In a robot's base and shoulder joints this part takes the torque from the gear to the neighbouring link. Heights are from the housing's front edge, positive into the joint.

- Gear, at +9: output ring Ø109.95, with 16 through holes for M5 on a 50 mm radius and threads behind.
- Link, at −12: spigot Ø109.9, 11 long, with 16 radial M5 threads 5.15 from its foot, a Ø4 dowel at radius 50.5, and an O-ring of 1 mm cord round its foot.
- A shaft seal for Ø136 runs on it, at +0.5 to +7.5.
- A 45 × 52 × 4 seal for the gear's fast collar sits in its inner face.
- A cable tube, Ø19.97, is bonded in its centre.
- A stretched ring with a 151 mm seat covers the link's screws.
- A 3 mm key must be able to mark the joint's zero.
- 459 Nm peak; 1,000 a year. Sizes in mm.

Gear, link and seals must all run on one axis, so this is a turned part, cut from both sides, then drilled and milled. I use 7075-T6 because a floor only 9.5 mm thick carries the full torque and many holes.

At 459 Nm each of the 16 gear screws passes 459 / (0.05 × 16) = 574 N. Their heads sink 5.5 mm into the floor, clear of the link's spigot, and bear on 4 mm of metal. On the gear's side a recess 2 mm deep centres the output ring, and a groove 4 mm deep holds the inner seal.

The link's recess is 110 mm wide and 11.5 mm deep. A 1.4 mm chamfer at its mouth takes the O-ring. Its countersinks lie 0.1 mm farther from the mouth than the threads, which draws the faces together. Notches take the screw heads below the 151 mm seat. Outside the floor is the 136 mm seal track. Bare aluminium is too soft for a rubber lip, which would wear a groove and leak. So the track alone is hard anodised 0.04 mm thick, then polished to Ra 0.2 to 0.8 without spiral marks, and is 136 mm across when finished. Half of the layer grows outward, so the track is first turned to 135.96 mm. Four half-round grooves in the rim take the key.

The part in build123d (millimetres):

```python
"""Large output flange."""

from functools import cache
from build123d import *

LEAD_IN = 0.5  # chamfer on seats and spigots
BAND = 2
SEAM_CORNER = 1.4
SEAM_WALL, SEAM_DRAW = 4, 0.1  # under a seam's screw heads, and how much nearer the shoulder their threads lie than their countersinks
KEY = 3
WEB = 6
WEB_LIP = 2
SPRING_GAP, PLATE_LIP = 1, 1.5  # behind the rear motor bearing
PILLAR = 20
BRACKET = 5
BRACKET_BOSS = 5
NOTCH_R, SINK_ROOM = 2, 1  # corners of the notches in which a seam's screw heads sit, and room for the countersink
DOWEL_HOLE = 3.5
METRIC = {2: (0.4, 3.8, 1.5, 2.4, 4.5), 3: (0.5, 5.5, 2.5, 3.4, 6), 4: (0.7, 7, 3, 4.5, 7.5), 5: (0.8, 8.5, 4, 5.5, 9), 6: (1, 10, 5, 6.6, 11), 8: (1, 13, 6, 9, 15)}
SUNK = {4: (7.5, 2.2), 5: (9.2, 2.5)}


class Seam:
    """A spigot in a recess, under a green band. The cones of its radial screws leave no play, and draw the shoulders together."""

    def __init__(self, name, d, bore, width, screw, count, dowel_d, dowel_r):
        self.name, self.r, self.bore_r, self.width = name, d / 2, bore / 2, width
        self.screw, self.count, self.dowel_d, self.dowel_r = screw, count, dowel_d, dowel_r
        self.length, self.depth = width - 1, width - 0.5
        self.screw_at = (self.depth - SINK_ROOM) / 2
        self.thread_at, self.seat_r, self.head = self.screw_at - SEAM_DRAW, self.r + SEAM_WALL, SUNK[screw[0]][0]
        self.notch_w, self.notch_h = self.head + 2 * NOTCH_R + 0.5, self.screw_at + self.head / 2 + SINK_ROOM


LARGE_SEAM = Seam("Large", 110, 92, 12, (5, 12), 16, 4, 50.5)


class ArmRear:
    """The back end that base, shoulder and elbow share."""

    name = "Arm"
    tube_d, tube_bore, tube_bearing = 22, 16, ("6704", 20, 27, 4)
    shaft_bore, hub_d, hub_flats, ring_seat = 24, 34, 31, 30
    bearing, boss_d, plate = ("6807", 35, 47, 7), 53, 6
    inner_seal = (45, 52, 4)
    motor_ring_d, output_ring_d = 42, 32
    pillar_r, bracket_r = 50, 29
    board_r, board_flat, board_hole, bush_bore = 55, 46, 18, 14
    power_d, motor_d = 2.8, 2.6
    bore_row, neck_row, side_row, lane = 19, 29, 36, 51
    bus_in, bus_out = "bore bus", "neck bus"
    pad = (48, 10.5, 38.25)  # length, width, and y of the heat pad


class Joint:
    """Heights along a joint's axis, from the housing's front edge toward its cap."""

    coil_recess = mark_rise = mark_lean = 0

    def __init_subclass__(cls):
        cls.cam_end = cls.gear_at + cls.spline_h
        cls.web_at = cls.gear_at + cls.gear_h
        cls.motor_at = cls.web_at + WEB
        cls.collar_at = cls.motor_at - WEB_LIP
        cls.front_bearing_at = cls.collar_at - cls.front_bearing[3]
        cls.stack_at = cls.motor_at - cls.coil_recess + 1 + cls.winding
        cls.ledge = cls.stack_at + cls.stack + cls.winding + 1
        cls.brake_at = cls.ledge + cls.rear.plate
        cls.rear_bearing_at = cls.brake_at - PLATE_LIP - SPRING_GAP - cls.rear.bearing[3]
        cls.bracket_at = cls.brake_at + PILLAR
        cls.tube_bearing_at = cls.bracket_at + BRACKET - cls.rear.tube_bearing[3]
        cls.board_at = cls.bracket_at + BRACKET + BRACKET_BOSS
        cls.nose_screw_r = (cls.front_bearing[1] + cls.rear.shaft_bore) / 4
        cls.dish_r = cls.nose_screw_r + METRIC[cls.cam_screw[0]][1] / 2 + 0.25


class Large(Joint):
    name, seam, rear, slant = "Large", LARGE_SEAM, ArmRear, 19
    r, edge, neck_r, branch, neck, rim = 78.5, 1, 74, 76, 90, 127
    lip_r, lip, band_r, mark_at = 76.5, 5, 77.5, 82
    cap_h, cap_tilt, cap_taper, cap_crown, cap_edge, cap_lip = 16, 11.5, 13, 2.5, 7, 0
    # Strain-wave gear, size 32
    ratio, gear_d, spline_d, flex_d, gear_at, gear_h, spline_h, brim = 121, 142, 110, 81, 9, 42, 15, 4
    gear_screw, gear_screw_r, gear_screws, gear_boss = (5, 35), 66, 12, 15
    flange_screw, flange_screw_r, flange_screws = (5, 30), 50, 16
    cam_screw, front_bearing, seal, relief_d = (4, 16), ("6809", 45, 58, 7), (136, 148, 7), 144
    motor_d, shrink, rotor_d, stack, winding, brake_d = 115, 0.1, 84, 20, 4.5, 90  # its rated torque asks 16 kPa of the air gap
    coil_recess = 2
    plate_r, plate_screw, plate_screw_r = 67.5, (4, 12), 62.5
    speed, rated, peak, motor_torque, motor_amps, brake_torque = 120, 281, 459, 3.5, 18.5, 5


UNDER = (Align.CENTER, Align.CENTER, Align.MAX)
FLIP = Rot(180, 0, 0)


def circle_of(r, count, start=0, z=0):
    """Places on a bolt circle."""
    return [Rot(0, 0, start + 360 * k / count) * Pos(r, 0, z) for k in range(count)]


def section(*corners):
    """Half of a round piece's section. A corner is (r, z), (r, z, chamfer) or (r, z, 0, fillet)."""
    with BuildSketch() as half:
        Polygon(*[c[:2] for c in corners], align=None)
        for r, z, *edge in corners:
            corner = half.vertices().sort_by_distance((r, z, 0))[0]
            if len(edge) == 1:
                chamfer(corner, edge[0])
            elif edge:
                fillet(corner, edge[1])
    return Plane.XZ * half.face()


@cache
def sunk_hole(d, head, depth):
    return Solid.revolve(section((0, 0), (head / 2, 0), (d / 2, (d - head) / 2), (d / 2, -depth), (0, -depth)), 360, Axis.Z)


def drill(places, d, depth):
    with Locations(*places):
        Cylinder(d / 2, depth, align=UNDER, mode=Mode.SUBTRACT)


def radial(seam, r, z=None):
    """Places round a seam, each with its z pointing outward."""
    return [at * Rot(0, 90, 0) for at in circle_of(r, seam.count, 180 / seam.count, seam.screw_at if z is None else z)]


def recess_holes(seam, at, outside):
    """Notches, countersunk holes and dowel hole of a seam's female half, whose mouth lies at that place."""
    with BuildSketch(mode=Mode.PRIVATE) as notches:
        with PolarLocations(outside, seam.count, 180 / seam.count):
            RectangleRounded(2 * (outside - seam.seat_r), seam.notch_w, NOTCH_R)
    extrude(at * notches.sketch, seam.notch_h, dir=at.z_axis.direction, mode=Mode.SUBTRACT)
    with Locations(*[at * p for p in radial(seam, seam.seat_r)]):
        add(sunk_hole(METRIC[seam.screw[0]][3], seam.head, SEAM_WALL + 1), mode=Mode.SUBTRACT)
    drill([at * Pos(seam.dowel_r, 0, seam.depth) * FLIP], seam.dowel_d + 0.02, DOWEL_HOLE)


def flange_section(j):
    seam, skirt, journal, hole = j.seam, j.band_r - BAND, j.seal[0] / 2, j.rear.tube_bearing[1] / 2  # the journal alone is hard anodised and polished; this is its finished size
    floor, back = seam.depth - seam.width, j.gear_at + 2
    return section((hole, floor, LEAD_IN), (seam.r, floor), (seam.r, -seam.width, SEAM_CORNER), (skirt, -seam.width, 0.3), (skirt, floor), (journal, floor),
                   (journal, back, 1), (j.spline_d / 2, back, LEAD_IN), (j.spline_d / 2, j.gear_at), (hole, j.gear_at, LEAD_IN))


def flange_screw_places(j, z):
    return [at * FLIP for at in circle_of(j.flange_screw_r, j.flange_screws, 180 / j.flange_screws, z)]


def seal_groove(j):
    """Inner and outer radius, and depth, of the groove in which the wave generator's collar runs in its seal."""
    return j.dish_r - 1, j.rear.inner_seal[1] / 2, j.rear.inner_seal[2]


def key_places(j, z):
    return circle_of(j.band_r - BAND, 4, 0, z)


@cache
def make_output_flange(j):
    d, (hub, seat, depth) = j.flange_screw[0], seal_groove(j)
    with BuildPart() as part:
        revolve(flange_section(j), Axis.Z)
        revolve(section((hub, j.gear_at), (hub, j.gear_at - depth), (seat, j.gear_at - depth), (seat, j.gear_at - LEAD_IN), (seat + LEAD_IN, j.gear_at)), Axis.Z, mode=Mode.SUBTRACT)
        recess_holes(j.seam, Pos(0, 0, -j.seam.width), j.band_r - BAND)
        drill(key_places(j, 0), KEY, j.seam.width)
        drill(flange_screw_places(j, -1), METRIC[d][4], d + 1)
        drill(flange_screw_places(j, -1), METRIC[d][3], j.gear_at + 1)
    return part.part


result = make_output_flange(Large)
```
